Three of these blades stand round the main roller of a robot vacuum and flick dirt from floor and carpet into the suction mouth; 150,000 are needed each year. The roller's core is 22 mm across and 152 mm long, with T-slots open at the ends: 3.8 mm wide between radii of 8.2 and 9.7 mm, then a 2 mm neck out to the surface, and caps later shut the ends. The floor lies 20 mm from the roller's axis and the hood 21.5 mm, the roller turns at 1,200 rpm, and a jam can put its whole 0.18 N m on one blade, wet or dry.

A constant section that slides in from the end can be extruded and cut to length, with no mould. EPDM rubber bends over grit and uneven floors and stands water and cleaning agents.

The foot is 3.4 x 1.2 mm, between radii of 8.45 and 9.65 mm, and the neck 1.7 mm wide, so the foot has 0.2 mm of play per side and the neck 0.15 mm. Extruded rubber needs that much, for even in the fine class E1 of ISO 3302-1 it varies by ±0.25 mm on the foot's width, ±0.15 mm on its height and ±0.2 mm on the neck. With 0.05 mm of play per side, a foot could come out at 3.95 x 1.55 mm or a neck at 2.1 mm, and jam in the slot. The largest blade still has 0.1 mm to spare in all, and the smallest foot, 3.15 mm wide, still catches behind the 2 mm neck of the slot by over 0.5 mm per side. The length equals the core's, so the caps hold it endways.

Outside the core, the blade tapers from 1.7 mm to 1.2 mm at a radius of 19.9 mm. Its tip passes 0.1 mm above a flat, hard floor, reaches into carpet, and clears the hood by 1.6 mm.

A full jam puts 0.18 / 0.0199 = 9 N on the tip. At the core's surface, 8.9 mm below, that is 80 N mm on a section of 152 x 1.7² / 6 = 73 mm³, or 1.1 MPa, which the rubber takes by bending over.

The part in CadQuery (millimetres):

```python
"""Roller blade."""

import cadquery as cq

ROLLER_R = 20
CORE_D = 22
CORE_L = 152
SLOT_FLOOR = 8.2
SLOT_ROOF = 9.7
SLOT_W = 3.8
SLOT_NECK = 2
# Play in the slot, for the tolerances of extruded rubber (ISO 3302-1, E1)
FLOOR_PLAY = 0.25
ROOF_PLAY = 0.05
FOOT_PLAY = 0.2  # per side
NECK_PLAY = 0.15  # per side


def tee(*blade):
    """A T-foot on +x, with play in its slot, and what stands on it: (radius, half width) from the neck outward."""
    half = [(SLOT_FLOOR + FLOOR_PLAY, SLOT_W / 2 - FOOT_PLAY), (SLOT_ROOF - ROOF_PLAY, SLOT_W / 2 - FOOT_PLAY),
            (SLOT_ROOF - ROOF_PLAY, SLOT_NECK / 2 - NECK_PLAY), *blade]
    return [(r, -w) for r, w in half] + half[::-1]


BLADE_SECTION = tee((CORE_D / 2 + 0.1, SLOT_NECK / 2 - NECK_PLAY), (ROLLER_R - 0.1, 0.6))

blade = cq.Workplane("XY").polyline(BLADE_SECTION).close().extrude(CORE_L / 2, both=True)

result = blade
```
